The base carries a hand-pressed two-hole paper punch. Datum: top of the paper bed, centre line, line of holes. "Back" is toward the hinge.

- Two 6.35 mm punches at 34.925 mm either side cut 2.65 mm of paper with 730 N each and end 4.8 mm below the bed.
- Two bracket floors, 16.8 mm wide, sit 3 mm above the bed. Their 4 and 5 mm fixings are 36 and 20.5 back; each bracket pulls up with 630 N at 12 back.
- Each bracket's 3 x 1.5 mm paper stop, 12 to 13.5 back, reaches 1 mm into the bed.
- A 14 x 1 mm guide strip slides across under the bed, 24 ahead. Its leaf spring hooks over a 21.5 mm span, 4 mm below the bed. The strip's catch, 3.5 mm wide and reaching 5.2 mm below the bed, passes in through the right side and stops against the right end of that span. Marks are read at the centre line.
- Tray lugs, 8 mm long, engage 11 mm below the bed, 29 back and 7 ahead.
- The palm presses straight down, up to 87 ahead, without tipping it.
- 200,000 a year, at low cost.

The bed has to guide paper, carry the brackets and resist the punches, so I make it the die as well: one pressing in 2 mm S235, with no inserts to buy. The holes are 6.47 mm, 0.12 mm over the punch, sized after forming and masked from paint.

Two embossed pads rise 3 mm and set the paper slot. Their sloped sides let the sheet draw without tearing, and they end just short of the paper. Round 4 mm holes take the paper stops.

A trough pressed 4 mm down leaves two 4.5 mm bars across the window for the leaf spring. A small notch at the centre line reads the marks. The strip's slots are 14.6 mm wide and cut through the deck's round edge; below, they widen to 15.2 mm so that the edge's slug drops free.

The skirt runs to 94 mm ahead of the holes, beyond the palm, so a downward press cannot tip it. Four slots in it take the tray's lugs.

The part in FreeCAD (millimetres):

```python
"""Base.

The origin is on the centre line, 51 mm back from the line of holes and 15.5 mm below the top of the paper bed.
+y points ahead, +z up. In the names, FRONT is the hinge end and BACK the palm's end.
"""

import FreeCAD as App
import Part
from FreeCAD import Vector
from math import asin, cos, hypot, pi, radians, sin, sqrt, tan

PITCH = 69.85
THROAT = 12
DIE_D = 6.47
SIDES = (-1, 1)
STATIONS = [side * PITCH / 2 for side in SIDES]
PUNCH_Y = 51  # punches and die holes
PAPER_SLOT = 3
PAPER_Y = PUNCH_Y - THROAT
SOCKET_D = 4
BASE_T, BASE_EDGE_R, EMBOSS_R = 2, 3.2, 0.8  # the deck is the die
FOOT_Z, DECK_Z = 1.5, 15.5
SHOULDER_Y = 70  # the sides curve in from here
DECK = dict(half=52.5, front=2.5, end=137.5, side_r=220, corner_r=18)
FOOT = dict(half=53, front=2, end=145, side_r=260, corner_r=23)
SEAM_W, SEAM_L = 1.2, 6  # open corners of the skirt at the hinge end
PAD_W, PAD_FRONT, PAD_SLOPE, PAD_CORNER_R = 22, 6.5, 35, 5
PAD_END = PAPER_Y - 0.5  # under the bracket, clear of the paper
PAD_Z = DECK_Z + PAPER_SLOT
ARROW = [(-3.8, 7.5, 1.5), (3.8, 7.5, 1.5), (1.3, 35.5, 1.1), (-1.3, 35.5, 1.1)]  # x, y, radius
ARROW_H, ARROW_SLOPE = 0.5, 55
WINDOW_L, WINDOW_W, TROUGH_W = 33, 23, 20.4
INDEX_W, INDEX_L = 4, 3  # the notch that the ticks are read by
LOOP_X, LOOP_W, LOOP_DEPTH = 8.5, 4.5, 4  # two loops under the window carry the guide spring
SLOT_X = DECK["half"] - BASE_EDGE_R  # the guide's slots run up through the deck's round edge
SLOT_Z, SLOT_H, SLOT_STEP = 9, 3.5, 0.3  # below the guide they are deeper and wider, so that the edge's slug drops free
LUG_YS, LUG_L, LUG_SLOT_Z, LUG_SLOT_H = (22, 58), 8, 3.5, 3  # the tray snaps into slots in the skirt
BRACKET_T = 1.5
SOCKET_Y = PAPER_Y - BRACKET_T / 2
RIVETS = ((15, 4), (30.5, 5))  # y, diameter; the 5 mm rivet, nearer the holes, takes the bracket's pull
RIVET_PLAY = 0.1
GUIDE_W = 14
GUIDE_Y = 75
GUIDE_PLAY = 0.3
LEAF_SPAN = 2 * LOOP_X + LOOP_W


def rounded(points, z=0, inset=0):
    """A polygon of (u, v, corner radius), counterclockwise, drawn in by inset."""
    corners = [Vector(u, v, z) for u, v, radius in points]
    normals = []
    for a, b in zip(corners, corners[1:] + corners[:1]):
        along = (b - a).normalize()
        normals.append(Vector(along.y, -along.x, 0))
    bends = []
    for i, corner in enumerate(corners):
        before, after = normals[i - 1], normals[i]
        radius = points[i][2]
        outward = before + after
        centre = corner - outward * (max(radius, inset) / (1 + before.dot(after)))
        r = max(radius - inset, 0)
        outward.normalize()
        bends.append((r, centre + before * r, centre + outward * r, centre + after * r))
    edges = []
    for (r, start, middle, end), following in zip(bends, bends[1:] + bends[:1]):
        if r:
            edges.append(Part.Arc(start, middle, end).toShape())
        edges.append(Part.LineSegment(end, following[1]).toShape())
    return Part.Wire(edges)


def rectangle(x, y, length, width, radius=0):
    """The corners of a rectangle about (x, y)."""
    return [(x + i * length / 2, y + j * width / 2, radius) for i, j in ((-1, -1), (1, -1), (1, 1), (-1, 1))]


def tapered(points, z, height, slope):
    """A block on a rounded polygon, narrowing away from z."""
    inset = abs(height) * tan(radians(slope))
    return Part.makeLoft([rounded(points, z), rounded(points, z + height, inset)], True, True)


def block(x, y, length, width, z, height):
    """A box centred on (x, y), from z up."""
    return Part.makeBox(length, width, height, Vector(x - length / 2, y - width / 2, z))


def level_edges(shape, z):
    return [edge for edge in shape.Edges if abs(edge.CenterOfMass.z - z) < 0.001]


def shield(half, front, end, side_r, corner_r, z, inset=0):
    """The base's plan: square at the hinge end, with sides that curve in to two round corners."""
    half, front, end = half - inset, front + inset, end - inset
    side_r, corner_r = side_r - inset, corner_r - inset
    side_x, corner_y = half - side_r, end - corner_r
    bend = asin((corner_y - SHOULDER_Y) / (side_r - corner_r))
    corner_x = side_x + sqrt((side_r - corner_r) ** 2 - (corner_y - SHOULDER_Y) ** 2)
    turn = (bend + pi / 2) / 2
    right = [
        Vector(half, front, z),
        Vector(half, SHOULDER_Y, z),
        Vector(side_x + side_r * cos(bend / 2), SHOULDER_Y + side_r * sin(bend / 2), z),
        Vector(side_x + side_r * cos(bend), SHOULDER_Y + side_r * sin(bend), z),
        Vector(corner_x + corner_r * cos(turn), corner_y + corner_r * sin(turn), z),
        Vector(corner_x, end, z),
    ]
    left = [Vector(-p.x, p.y, p.z) for p in right]
    curves = [
        Part.LineSegment(left[0], right[0]),
        Part.LineSegment(right[0], right[1]),
        Part.Arc(right[1], right[2], right[3]),
        Part.Arc(right[3], right[4], right[5]),
        Part.LineSegment(right[5], left[5]),
        Part.Arc(left[5], left[4], left[3]),
        Part.Arc(left[3], left[2], left[1]),
        Part.LineSegment(left[1], left[0]),
    ]
    return Part.Wire([curve.toShape() for curve in curves])


def base_form(inset):
    """What the base's outside encloses, or with inset = BASE_T its inside."""
    top = DECK_Z - inset
    lean = inset * (hypot(1, (FOOT["end"] - DECK["end"]) / (DECK_Z - FOOT_Z)) - 1)  # the grip end slopes
    plans = [
        shield(**{**plan, "end": plan["end"] - lean}, z=z, inset=inset)
        for z, plan in ((FOOT_Z, FOOT), (DECK_Z, DECK))
    ]
    form = Part.makeLoft(plans, True, True)
    if inset:
        form = form.cut(block(0, 0, 400, 400, top, 2 * inset))
    form = form.makeFillet(BASE_EDGE_R - inset, level_edges(form, top))

    # pads
    shrink = inset * tan(radians(90 - PAD_SLOPE) / 2)
    for x in STATIONS:
        pad = rectangle(
            x,
            (PAD_FRONT + PAD_END) / 2,
            PAD_W - 2 * shrink,
            PAD_END - PAD_FRONT - 2 * shrink,
            PAD_CORNER_R - shrink,
        )
        form = form.fuse(tapered(pad, top, PAPER_SLOT, PAD_SLOPE))
    form = form.makeFillet(EMBOSS_R + BASE_T - inset, level_edges(form, top + PAPER_SLOT))
    deck = [face for face in form.Faces if abs(face.CenterOfMass.z - top) < 0.01][0]
    outer = deck.OuterWire
    pad_feet = [edge for wire in deck.Wires if not wire.isSame(outer) for edge in wire.Edges]
    form = form.makeFillet(EMBOSS_R + inset, pad_feet)

    # centre arrow
    form = form.fuse(tapered(ARROW, top, ARROW_H, ARROW_SLOPE))

    # trough, of which the window leaves two loops
    grow = inset * tan(radians(22.5))
    trough = rectangle(0, GUIDE_Y, LEAF_SPAN + 2 * (LOOP_DEPTH + grow), TROUGH_W + 2 * grow)
    form = form.cut(tapered(trough, top, -LOOP_DEPTH, 45))
    for level, radius in ((top - LOOP_DEPTH, EMBOSS_R + inset), (top, EMBOSS_R + BASE_T - inset)):
        across = [
            edge
            for edge in level_edges(form, level)
            if abs(edge.CenterOfMass.y - GUIDE_Y) < WINDOW_W
            and abs(edge.Vertexes[0].Y - edge.Vertexes[-1].Y) < 0.001
        ]
        form = form.makeFillet(radius, across)
    return form


WINDOW_FRONT, WINDOW_BACK = GUIDE_Y - WINDOW_W / 2, GUIDE_Y + WINDOW_W / 2
INDEX = [(INDEX_W / 2, WINDOW_BACK, 0), (0, WINDOW_BACK + INDEX_L, 0.8), (-INDEX_W / 2, WINDOW_BACK, 0)]
WINDOW_CUTS = [[(a, WINDOW_FRONT, 0), (b, WINDOW_FRONT, 0), (b, WINDOW_BACK, 0), *notch, (a, WINDOW_BACK, 0)] for a, b, notch in (
    (LOOP_W / 2 - LOOP_X, LOOP_X - LOOP_W / 2, INDEX), (LEAF_SPAN / 2, WINDOW_L / 2, []), (-WINDOW_L / 2, -LEAF_SPAN / 2, []))]
SLOT_W, SLOT_TOP = GUIDE_W + 2 * GUIDE_PLAY, SLOT_Z + SLOT_H
EDGE_CUTS = [(side * FOOT["half"], GUIDE_Y, 2 * (FOOT["half"] - SLOT_X), SLOT_W) for side in SIDES]
SKIRT_CUTS = [(side, GUIDE_Y, SLOT_W + 2 * SLOT_STEP, SLOT_Z, SLOT_H) for side in SIDES]
SKIRT_CUTS += [(side, y, LUG_L + 1.5, LUG_SLOT_Z, LUG_SLOT_H) for side in SIDES for y in LUG_YS]

base = base_form(0).cut(base_form(BASE_T))
for outline in WINDOW_CUTS:
    base = base.cut(Part.Face(rounded(outline)).extrude(Vector(0, 0, PAD_Z)))
for side in SIDES:
    r = SEAM_W / 2
    a, b = Vector(r - SEAM_L, -r, 0), Vector(SEAM_L - r, -r, 0)
    c, d = Vector(SEAM_L - r, r, 0), Vector(r - SEAM_L, r, 0)
    slot = Part.Wire([
        Part.LineSegment(a, b).toShape(),
        Part.Arc(b, Vector(SEAM_L, 0, 0), c).toShape(),
        Part.LineSegment(c, d).toShape(),
        Part.Arc(d, Vector(-SEAM_L, 0, 0), a).toShape(),
    ])
    seam = Part.Face(slot).extrude(Vector(0, 0, PAD_Z))
    seam.rotate(Vector(0, 0, 0), Vector(0, 0, 1), -side * 45)
    seam.translate(Vector(side * FOOT["half"], FOOT["front"], 0))
    base = base.cut(seam)
holes = [(PUNCH_Y, DIE_D), (SOCKET_Y, SOCKET_D)] + [(y, d + RIVET_PLAY) for y, d in RIVETS]
for y, d in holes:
    for x in STATIONS:
        base = base.cut(Part.makeCylinder(d / 2, PAD_Z, Vector(x, y, 0)))
for side, y, width, z, height in SKIRT_CUTS:
    base = base.cut(block(side * (SLOT_X + 3), y, 6, width, z, height))
for x, y, length, width in EDGE_CUTS:
    base = base.cut(block(x, y, length, width, SLOT_TOP, 2 * BASE_T))

result = base
Part.show(result)
```
